- A small air cylinder needs a guide for its piston rod, which also closes the pocket of the rod's seal.
- Datum: the cylinder's floor, depths below it, in mm.
- Seat in the aluminium housing: 8 diameter, open at the floor, with a shoulder 2.3 down.
- Below the shoulder lies a 4.3 × 1 O-ring in a 6.1 pocket; this part is the pocket's upper wall.
- Rod: stainless steel, 4.45 diameter, greased, sliding 4.45 at up to about 600 mm/s for millions of cycles.
- A rubber cushion washer, 4.5 × 8, lies on top at the floor.
- Side load: about 130 N when someone pushes one jaw open by hand; small in normal work.
- Dry filtered air at up to 8 bar. Yearly need: 1,500.

A steel rod sliding in bare aluminium would wear it, so the guide is phosphor bronze. Over about 2 mm of bearing length, 130 N makes 130 / (4.5 × 2) = 14 MPa, and only in misuse.

The outside is 8.04 mm, a 0.04 mm press fit that needs no other fastening. A 0.3 mm chamfer on the lower end starts it in the seat. Its length of 2.3 mm brings the top level with the cylinder's floor, so the cushion washer lies flat.

The bore is reamed to 4.5 mm. Pressing closes it slightly, leaving about 0.04 mm of play on the rod. Both bore edges are broken by 0.15 mm, so they do not scrape the rod. Outside and bore are turned in one chucking to run true; the parted end is faced in a second.

The model, in CadQuery:

```python
"""Rod bush. Heights count up from its lower end, which lies 2.3 below the cylinder's floor."""

import cadquery as cq

BUSH_D, BUSH_L, BUSH_CHAMFER, BUSH_PRESS = 8, 2.3, 0.3, 0.04
ROD_D = 4.5
SMALL_CHAMFER = 0.15

bush = (
    cq.Workplane("XY")
    .circle((BUSH_D + BUSH_PRESS) / 2)
    .extrude(BUSH_L)
    .faces("<Z")
    .edges()
    .chamfer(BUSH_CHAMFER)
    .faces(">Z")
    .workplane()
    .hole(ROD_D)
    .edges("%CIRCLE")
    .edges(cq.selectors.RadiusNthSelector(0))
    .chamfer(SMALL_CHAMFER)
)

result = bush
```
